On the right flank of a drone's frame, as seen from ahead, this joint carries the rear arm, which points 35° aft of square. From the hull's origin and lower rim, the arm's mouth is 91 mm out, 100 mm aft and 31 mm up; the flank, 65.6 mm out at the rim, leans in by 1.5° and has M3 threads 85 and 102 mm aft, at 7 and 55 mm up. The arm folds forward on a 6 mm pin canted by 16°, 10 mm behind the mouth and 7 mm beside the axis, in flanged bushes of 8 mm outside diameter around a hinge block 18 mm high; a harness runs through, a sleeve wedges over a 34 to 31.2 mm cone at the mouth, the rotor 277 mm beyond the mouth lifts with 45 N, and 20,000 are needed a year.

Two odd angles meet here, the arm's 35° heading and the pin's 16° cant. A die-cast A380 piece builds both in, so that the frame needs only a plain flank with four threads.

The flange is 52 × 60 mm and 3.5 mm thick. The rotor is about 253 mm out from the flank, so thrust gives 45 × 0.253 = 11.4 N m there. Prying about the flange's top edge, this puts about 105 N on each lower screw. The tall flange keeps that force small. The arm's heading also twists the flange with 45 × 0.165 = 7.4 N m, or about 73 N of shear on each screw. Countersunk heads leave its face flush.

From the flange a hollow neck runs out along the arm, with walls of about 3 to 7 mm. It is stiff for its weight and lets the harness through. It drafts along the arm, which is the way the die opens.

The neck ends in a fork, reamed in line along the pin's canted axis for the bushes. Half of the locking cone stands at its mouth.

The model, in build123d:

```python
"""Right rear root. The origin is the middle of the arm's mouth; x points out along the arm, y aft across it, and z up."""

import math
from build123d import *

FRAME_HALF = 65.6
PAD_DRAFT = 1.5
FRONT_ROOT = (97, -156, 14)
FRONT_HEADING = -29
REAR_ROOT = (91, 100, 31)
REAR_HEADING = 35
REAR_CANT = 16  # lifts the folded rear motor over the front tube
PIN = (-10, 7)
BUSH_D = 8
MOUTH_BACK = -19.5
MOUTH_HALF = 10
FLANGE_T, ROOT_FLANGE = 3.5, (56, 108, 1, 61)
ROOT_SCREWS = [(y, z) for y in (85, 102) for z in (7, 55)]
JAW_LENGTH, JAW_R, JAW_TIP_R, BARREL_R = 12, 17, 15.6, 13
CLEAR_3 = 3.4
SINK_3 = 6.8
CUT = Mode.SUBTRACT
RIGHT = Plane.YZ


def slope(degrees):
    return math.tan(math.radians(degrees))


def box(x0, x1, y0, y1):
    return [(x0, y0), (x1, y0), (x1, y1), (x0, y1)]


def outline(corners, radius=0, inset=0):
    """A sketch: a polygon moved in by inset, with rounded corners. A corner may bring its own radius."""
    points = [Vector(*c[:2]) for c in corners]
    hand = math.copysign(1, sum(a.cross(b).Z for a, b in zip(points, points[1:] + points[:1])))
    turns = []
    for i, p in enumerate(points):
        a, b = (p - points[i - 1]).normalized(), (points[(i + 1) % len(points)] - p).normalized()
        na, nb = Vector(-a.Y, a.X) * hand, Vector(-b.Y, b.X) * hand
        mitre, convex = (na + nb) / (1 + na.dot(nb)), math.copysign(1, a.cross(b).Z * hand)
        r = corners[i][2] if len(corners[i]) > 2 else radius
        if r:
            r = convex * max(r - convex * inset, 0.3)
            centre = p + mitre * (inset + r)
            turns.append([centre - na * r, centre - mitre.normalized() * r, centre - nb * r])
        else:
            turns.append([p + mitre * inset])
    edges = []
    for before, turn in zip(turns[-1:] + turns, turns):
        edges.append(Edge.make_line(before[-1], turn[0]))
        if len(turn) == 3:
            edges.append(Edge.make_three_point_arc(*turn))
    return Face(Wire(edges))


def tiers(corners, radius, levels, mode=Mode.ADD, on=Plane.XY):
    """One outline lofted through levels of (height, inset)."""
    return loft([on.offset(z) * outline(corners, radius, inset) for z, inset in levels], ruled=True, mode=mode)


def block(corners, radius, z0, z1, draft=1.0, mode=Mode.ADD, on=Plane.XY, inset=0):
    """An extrusion from z0 to z1 that narrows by its draft."""
    if not draft:
        return extrude(on.offset(z0) * outline(corners, radius, inset), z1 - z0, dir=on.z_dir, mode=mode)
    return tiers(corners, radius, [(z0, inset), (z1, inset + abs(z1 - z0) * slope(draft))], mode, on)


def posts(spots, d, z0, z1, draft=1.0, mode=Mode.ADD, on=Plane.XY):
    """Round bosses, d across at z0, that narrow toward z1."""
    foot, high = (Align.CENTER, Align.CENTER, Align.MIN), abs(z1 - z0)
    with Locations(*[on.location * Pos(x, y, z0) * Rot(180 * (z1 < z0), 0, 0) for x, y in spots]):
        if draft:
            Cone(d / 2, d / 2 - high * slope(draft), high, align=foot, mode=mode)
        else:
            Cylinder(d / 2, high, align=foot, mode=mode)


def holes(spots, d, z0, z1, draft=0, on=Plane.XY):
    posts(spots, d, z0, z1, draft, CUT, on)


def countersunk(spots, top, depth, on=Plane.XY):
    """Holes for ISO 10642 M3."""
    with Locations(*[on.location * Pos(x, y, top + 0.3) for x, y in spots]):
        Cone(1, SINK_3 / 2 + 0.3, SINK_3 / 2 - 0.7, align=(Align.CENTER, Align.CENTER, Align.MAX), mode=CUT)
    holes(spots, CLEAR_3, top, top - depth - 0.2, on=on)


def turned(profile, mode=Mode.ADD, on=Plane.XY):
    """A profile of (radius, height) revolved about the plane's normal."""
    return revolve(on.location * (Plane.XZ * outline(profile)), Axis(on.origin, on.z_dir), mode=mode)


def arm_frame(side, front):
    (x, y, z), heading = (FRONT_ROOT, FRONT_HEADING) if front else (REAR_ROOT, REAR_HEADING)
    return Pos(side * x, y, z) * Rot(0, 0, heading if side > 0 else 180 - heading)


def pad_plane(side):
    """The frame's drafted flank, on which rear roots and leg sockets bear."""
    return Plane((side * FRAME_HALF, 0, 0), (0, side, 0), (side, 0, slope(PAD_DRAFT)))


ROOT_WALL = Plane(arm_frame(-1, False).inverse() * pad_plane(-1).location)


def fork_mouth(mode, on=Plane.XY):
    """The room between the two lugs, and the bed of the cuff's barrel."""
    axis = Plane(on.location * RIGHT.location)
    block(box(-11, 30, -MOUTH_HALF, MOUTH_HALF), 5.2, MOUTH_BACK, 1, -0.6, mode, axis, 0.05)
    posts([(0, 0)], 2 * BARREL_R + 0.06, 0, JAW_LENGTH + 1, -1, mode, axis)
    posts([(-1.2, 0)], 2 * BARREL_R - 1.4, 0, JAW_LENGTH + 1, -1, mode, axis)  # relieved, so that the barrel lies in a V


def fork_jaw(on=Plane.XY):
    """The conical half shell that the sleeve wedges against the cuff."""
    with BuildPart() as jaw:
        turned([(0, 0), (JAW_R, 0), (JAW_TIP_R, JAW_LENGTH - 0.6), (JAW_TIP_R - 0.6, JAW_LENGTH), (0, JAW_LENGTH)], on=RIGHT)
        block(box(-25, -3, -25, 25), 0, 0, JAW_LENGTH, 2, Mode.INTERSECT, RIGHT)
    return on.location * jaw.part


CANTED = Plane(Rot(REAR_CANT, 0, 0))


def rear_tunnel(mode):
    block([(-14, -11, 8), (12, -11, 2), (12, 11, 2), (-14, 11, 8)], 0, MOUTH_BACK, -60, -0.6, mode, Plane(CANTED.location * RIGHT.location), 0.5)


def make_left_rear_root(cast=False):
    y0, y1, z0, z1 = ROOT_FLANGE
    skew = FLANGE_T * slope(REAR_HEADING)
    section = [(-18, -17.6, 15), (-1.7, -17.6, 1), (0.6, -13.8, 1), (14.7, -13.8, 2), (14.7, 13.8, 2), (0.6, 13.8, 1), (-1.7, 17.6, 1), (-18, 17.6, 15)]
    jaw = fork_jaw(CANTED)
    with BuildPart() as root:
        block(section, 0, 0, -60, -0.6, on=Plane(CANTED.location * RIGHT.location))
        block([(-70, -30, 0), (0, -30, 0), (0, 15.3, 8), (-70, 18, 0)], 0, -30, 30, 0, Mode.INTERSECT, CANTED)
        split(bisect_by=ROOT_WALL)
        loft([ROOT_WALL * outline(box(-y1, -y0, z0, z1), 3), ROOT_WALL.offset(FLANGE_T) * outline(box(-y1 - skew, -y0 - skew, z0, z1), 3, 0.3)], ruled=True)
        add(jaw)
        fork_mouth(CUT, CANTED)
        rear_tunnel(CUT)
        if not cast:
            holes([PIN], BUSH_D, -20, 20, on=CANTED)
            countersunk([(-y, z) for y, z in ROOT_SCREWS], FLANGE_T, FLANGE_T, ROOT_WALL)
    return root.part


cast = False

left = make_left_rear_root(cast)
with BuildPart() as root:
    mirror(left, Plane.XZ)

result = root.part
```
